This short vertical shaft carries drive from a universal joint down into a mitre gear box on a bag conveyor. Heights are from the point where the gear axes cross.

- It turns in two plain plastic bearings, bored 12.1 mm, at 24.1 to 34.9 and at -24.1 to -34.9.
- The mitre gear lies between them: 12 mm bore, back at 24, M4 set screw at 20.5. Its thrust goes upwards into the upper bearing.
- The joint's lower yoke starts at 35. It has a 12 mm socket, 16 deep, with a 3 mm cross hole at 43.
- Torque reaches 3 N m at 80 rpm. The joint must never work loose, since it can't be reached in use.
- Light grease, dust outside. Yearly need: 1,500.

Bearings, gear and yoke all have 12 mm bores, so a plain bar serves, turned from C45 and blackened. It is 85 mm long: the top fills the yoke's socket at 51, and the foot ends at -34, just inside the lower bearing. Chamfers of 0.5 mm help it through the plastic.

The gear must come off for setting, so it is held by its screw on a flat. The flat is 5 mm from the axis and runs from 14 to 24. It stops at the gear's back, so no edge of it turns in the upper bearing.

The yoke is for good, so it is pinned through a 3 mm cross hole at 43. The pin sees 3000 / 12 = 250 N at each side of the shaft. The hole is the weakest section, and about 11 MPa of shear there is little for C45. The gear's thrust is taken by the bearing, so the shaft needs no shoulder.

CAD program (OpenSCAD, mm):

```openscad
// Upright shaft.

$fn = 96;

SHAFT = 12;
FLAT = 5;
FLAT_W = 10;
MIDDLE_Z = 104;
BOX = 60;
CAP_H = 5;
MITRE_BACK = 24;
JOINT_SOCKETS = [16, 22];
JOINT_PINS = [8, 81];
JOINT_Z = MIDDLE_Z + BOX / 2 + CAP_H;

UPRIGHT_FLATS = [MITRE_BACK - FLAT_W / 2];
UPRIGHT_PIN = [0, 0, JOINT_Z + JOINT_PINS[0] - MIDDLE_Z];

z0 = -BOX / 2 - CAP_H + 1;
z1 = JOINT_Z + JOINT_SOCKETS[0] - MIDDLE_Z;

chamfer = 0.5;
eps = 0.01;

module shaft() {
    r = SHAFT / 2;
    rotate_extrude()
        polygon([
            [0, z0],
            [r - chamfer, z0],
            [r, z0 + chamfer],
            [r, z1 - chamfer],
            [r - chamfer, z1],
            [0, z1]
        ]);
}

module flats() {
    for (z = UPRIGHT_FLATS)
        translate([FLAT, -SHAFT / 2, z - FLAT_W / 2])
            cube([SHAFT, SHAFT, FLAT_W]);
}

module pin_hole() {
    translate(UPRIGHT_PIN)
        rotate([0, 90, 0])
            cylinder(h = SHAFT + 2 * eps, d = 3, center = true);
}

difference() {
    shaft();
    flats();
    pin_hole();
}
```
